Cooling air enters a chiller through an opening 520 mm wide and 660 mm high in its side panel, and the condenser's soft fins lie 40 mm behind. The opening needs a guard that keeps out hands and anything thicker than 20 mm, yet leaves at least half of the area free. Captive M5 threads sit in the panel at 272.5 mm to each side of the opening's centre and 342.5 mm above and below it. The guard comes off often, because dust and chaff must be brushed from the fins. It is exposed to sun, rain and field dust. Forty a year are wanted.

Brushing the fins means frequent removal, so the guard should be light and hang on few screws. A flat sheet of 1.5 mm DC01 with slots, laser-cut and powder-coated, does this without a tool.

The slots are 110 × 16 mm, inside the 20 mm limit. Four columns of 27 make 108 slots, or 0.190 m² of the opening's 0.343 m²: 55 % is free. Bars 8 mm wide remain between rows and 15 mm between columns. The columns tie the thin bars together every 125 mm, so a hand can't push them apart.

The sheet measures 570 × 710 mm and laps the opening by 25 mm all round. Its four 5.5 mm holes lie in the middle of that border, over the panel's threads. The outer corners are rounded by 8 mm for the hands that lift it off.

The part in CadQuery (millimetres):

```python
"""Upper grille."""

import cadquery as cq

GRILLES = [(1090, 660), (500, 330)]  # middle and height
GRILLE_W, GRILLE_LAP, GRILLE_T, GRILLE_SLOT, GRILLE_PITCH = 520, 25, 1.5, (110, 16), (125, 24)
CLEAR = {3: 3.4, 4: 4.5, 5: 5.5, 6: 6.6, 8: 9, 10: 11, 12: 13.5, 16: 17.5, 20: 22}
SIDES = (-1, 1)


def grille_screws(h):
    return [(u * (GRILLE_W + GRILLE_LAP) / 2, v * (h + GRILLE_LAP) / 2) for u in SIDES for v in SIDES]


def grille(h):
    return (
        cq.Workplane("XY")
        .box(GRILLE_W + 2 * GRILLE_LAP, h + 2 * GRILLE_LAP, GRILLE_T, centered=(True, True, False))
        .edges("|Z")
        .fillet(8)
        .faces(">Z")
        .workplane(origin=(0, 0, GRILLE_T))
        .rarray(*GRILLE_PITCH, GRILLE_W // GRILLE_PITCH[0], h // GRILLE_PITCH[1])
        .rect(*GRILLE_SLOT)
        .cutThruAll()
        .pushPoints(grille_screws(h))
        .hole(CLEAR[5])
    )


def make_upper_grille():
    return grille(GRILLES[0][1])


result = make_upper_grille()
```
